Please close the undriven end of a brush hood and carry the brush's bearing there.

Sizes are from the brush axis, x toward the glass and z across it. The hood is 1.2 mm aluminium sheet, folded through (-101, ±36), (-65, ±83), (-10, ±104) and (11, ±104), and open toward the glass. It ends square, and your piece butts against it.

The bearing housing lies inside, centred on the axis, and the shaft ends within it. It is 42 mm wide in x and 74 mm long in z, with two M6 threads at z ±29; its screws come from outside. A reinforcing sheet inside is held by two 4.8 mm rivets at (-38, ±64.5).

The glass is 73 mm from the axis, and frames stand up to 10 mm above it. The brush loads this end with about 40 N. Constant spray. 400 a year.

The plate follows the hood's outer line, so that the sheet's edge meets it all round and can be welded from outside. Its corners there are rounded by 2 to 4 mm.

Toward the glass I'm free. The housing needs backing to x = 21, so the edge runs out to 31 mm in the middle and falls back to the hood's lips through large 30 mm radii. That leaves about 40 mm to the glass, far more than a 10 mm frame takes.

At 3 mm thick, 5052 sheet gives the bearing a stiff, flat seat and welds well to the thin hood. The brush's 40 N is a light load for it.

Two 6.6 mm holes at z ±29 take the housing's screws, and two of 5 mm take the rivets. There is no hole on the axis, as the shaft ends inside. The piece is flat, so the laser finishes its form in one step; then it is tumbled.

CAD program (CadQuery, mm):

```python
"""End plate. Its y is the brief's z; its own z is the thickness, outward from the hood's end."""

import cadquery as cq

PLATE = 3
CLEAR = {3: 3.4, 4: 4.5, 5: 5.5, 6: 6.6, 8: 9}
HOOD = [(-101, 36), (-65, 83), (-10, 104), (11, 104)]
CHEEK = [(25, 40), (31, 15)]
HOUSING_HOLES = 58
RIVETS = (-38, 64.5)
RIVET_HOLE = 5


def outline(*corners):
    """A polygon of (x, y) corners; a third number rounds that corner."""
    points = [c[:2] for c in corners]
    sketch = cq.Sketch().polygon([*points, points[0]])
    for corner in corners:
        if len(corner) > 2:
            nearest = cq.selectors.NearestToPointSelector((*corner[:2], 0))
            sketch = sketch.reset().vertices(nearest).fillet(corner[2])
    return sketch.reset()


def both_edges(half):
    """The plate's whole profile from its +y half."""
    return [(p[0], -p[1], *p[2:]) for p in half[::-1]] + half


END_EDGE = [*[(*p, 4) for p in HOOD[1:3]], (*HOOD[3], 2), (*CHEEK[0], 30), (*CHEEK[1], 30)]
HOUSING_SCREWS = [(0, HOUSING_HOLES / 2), (0, -HOUSING_HOLES / 2)]
RIVET_HOLES = [RIVETS, (RIVETS[0], -RIVETS[1])]

plate = (
    cq.Workplane("XY")
    .placeSketch(outline(*both_edges([(*HOOD[0], 4), *END_EDGE])))
    .extrude(PLATE)
    .faces(">Z")
    .workplane(origin=(0, 0, PLATE))
    .pushPoints(HOUSING_SCREWS)
    .hole(CLEAR[6])
    .faces(">Z")
    .workplane(origin=(0, 0, PLATE))
    .pushPoints(RIVET_HOLES)
    .hole(RIVET_HOLE)
)

result = plate
```
